A spring cylinder that balances a robot's arm pulls on a 50 mm rod, and this part keeps the rod straight. The datum is the cylinder's front face, which has a 90 bore through its 29 mm wall, open to the inside, and four M10 threads on a 128 circle. The rod slides 231 mm at up to 0.37 m/s in two bronze bushes, 50 x 58 x 50, behind a 50 x 62 x 7 wiper. Inside, a loose spring seat with a 70.2 bore lies 57 to 63 mm behind the face and must be centred; the piston's hub comes as near as 326 mm. In front, the arm's clevis round the rod's eye comes within 43 mm. The cylinder swings with the rod, so side load is small. Make 1,000 a year.

A long guide keeps the rod from tilting, so the two bushes sit at the ends of a tube that reaches 275 mm into the cylinder. Their middles are 231 mm apart, and 51 mm remain before the piston's hub.

The shape is a flange with a long neck. Turned from bar it would waste most of a 160 mm billet, so it is sand cast in ductile iron and then turned.

- **Flange:** 160 across and 16 thick, with four 11 mm holes. It stays 27 mm clear of the clevis.
- **Spigot:** 89.95 in the 90 bore centres the guide.
- **Tube:** 70 outside, which also centres the spring seat. 6 mm of wall remains round the rear bush.
- **Bore:** 58 for the bushes and 54 between them, so the rod touches only bronze. A 62 recess in front takes the wiper.

CAD program (CadQuery, mm):

```python
"""Rod guide."""

import math
import cadquery as cq

PLAY = 0.05  # off a spigot or a running shaft
CLEARANCE = {3: 3.4, 4: 4.5, 5: 5.5, 6: 6.6, 8: 9, 10: 11, 12: 13.5, 16: 17.5, 20: 22}


def chamfered(profile):
    """A profile's corners (r, z); a third number chamfers that corner."""
    corners = []
    for before, (r, z, *size), after in zip([profile[-1], *profile], profile, [*profile[1:], profile[0]]):
        for other in (before, after) if size else ():
            run = math.hypot(other[0] - r, other[1] - z)
            corners.append((r + (other[0] - r) * size[0] / run, z + (other[1] - z) * size[0] / run))
        corners += [] if size else [(r, z)]
    return corners


def turned(profile):
    """Revolves a lathe profile, with chamfered corners, about z."""
    return cq.Workplane("XZ").polyline(chamfered(profile)).close().revolve(360, (0, 0), (0, 1))


NOSE_X = -425
GUIDE_D, GUIDE_FLANGE, GUIDE_END, ROD_D, BUSH = 90, 16, -150, 50, (50, 58, 50)
WIPER = (ROD_D, 62, 7)
GUIDE_L, GUIDE_TUBE = GUIDE_END - NOSE_X, 70
ROD_GUIDE = [
    (WIPER[1] / 2, -GUIDE_FLANGE, 0.5),
    (80, -GUIDE_FLANGE, 2),
    (80, 0, 0.5),
    ((GUIDE_D - PLAY) / 2, 0),
    ((GUIDE_D - PLAY) / 2, 34, 1),
    (GUIDE_TUBE / 2, 50),
    (GUIDE_TUBE / 2, GUIDE_L, 1),
    (BUSH[1] / 2, GUIDE_L, 0.5),
    (BUSH[1] / 2, GUIDE_L - BUSH[2]),
    (27, GUIDE_L - BUSH[2]),
    (27, BUSH[2] - 6),
    (BUSH[1] / 2, BUSH[2] - 6),
    (BUSH[1] / 2, WIPER[2] - GUIDE_FLANGE),
    (WIPER[1] / 2, WIPER[2] - GUIDE_FLANGE),
]
GUIDE_HOLES = (
    cq.Workplane("XY", origin=(0, 0, -GUIDE_FLANGE))
    .polarArray(128 / 2, 45, 360, 4)
    .circle(CLEARANCE[10] / 2)
    .extrude(GUIDE_FLANGE)
)

result = turned(ROD_GUIDE).cut(GUIDE_HOLES)
```
